A cabinet door is a tray of 1.5 mm steel sheet, 660 mm wide and 851 mm high with lips 22 mm deep, and its hinge lip is too thin to carry the hinges alone. Design the reinforcement inside that lip, 240 a year, that leads the hinges' load into the upper and lower lips: the hinges centre 353.5 mm above and below mid-height, and each is held by two M5 socket screws 20 mm apart, 12 mm behind the door's outer face, put in from the inner side with heads 8.5 mm wide. A gasket leaves 15.5 mm of room beside the lip. Suction pulls the door inward with 2.3 kPa x 0.606 x 0.805 m = 1.1 kN, of which each hinge may take a quarter.

Square tube of 15 x 15 x 1.5 mm fits the 15.5 mm beside the gasket. It is mild steel, sawn to 847 mm, which leaves 0.5 mm at each end between the lips for fitting before it is welded to them.

Each hinge screw clamps the tube's near wall and the door's lip together. That wall has 5.5 mm holes. The far wall has 8.8 mm holes in line, through which the 8.5 mm heads and the key pass, so the screws stay short and do not crush the tube. All holes are drilled in a jig from both sides.

A hinge sits 70 mm from the tube's end. With 280 N there, the bending moment is 20 N m and the stress about 70 MPa at the holes. They lie at mid-depth for this load, where they cost little strength.

CAD program (build123d, mm):

```python
"""Upper door stile."""

from build123d import *

FIT_UP = 1  # taken off the tube's length for fitting, half at each end
DOOR_T = 1.5
DOOR_Z = {"upper": (765, 1616), "lower": (441, 746)}
DOOR_H = {level: top - foot for level, (foot, top) in DOOR_Z.items()}
STILE_W, STILE_ACCESS = 15, 8.8  # square tube inside the hinge edge
STILE_L = {level: h - 2 * DOOR_T - FIT_UP for level, h in DOOR_H.items()}
HINGE_INSET = 72
HINGE_DOOR_SCREW = 10
HINGE_AT = {level: (HINGE_INSET - h / 2, h / 2 - HINGE_INSET) for level, h in DOOR_H.items()}
LEAF_SCREWS = {level: [v + k * HINGE_DOOR_SCREW for v in at for k in (-1, 1)] for level, at in HINGE_AT.items()}
CLEAR = {3: 3.4, 4: 4.5, 5: 5.5, 6: 6.6, 8: 9, 10: 11}
SIDES = (-1, 1)
CUT = Mode.SUBTRACT


def circles(plane, places, d):
    with BuildSketch(plane) as sketch:
        with Locations(*places):
            Circle(d / 2)
    return sketch.sketch


def drill(plane, places, d, reach=10):
    """Round holes through all that lies within reach of the plane."""
    extrude(circles(plane, places, d), reach, both=True, mode=CUT)


level = "upper"

with BuildPart() as piece:
    with BuildSketch():
        RectangleRounded(STILE_W, STILE_W, 2 * DOOR_T)
        RectangleRounded(STILE_W - 2 * DOOR_T, STILE_W - 2 * DOOR_T, DOOR_T, mode=CUT)
    extrude(amount=STILE_L[level] / 2, both=True)
    for s, d in zip(SIDES, (CLEAR[5], STILE_ACCESS)):
        drill(Plane.YZ.offset(s * STILE_W / 2), [(0, v) for v in LEAF_SCREWS[level]], d, STILE_W / 2)

result = piece.part
```
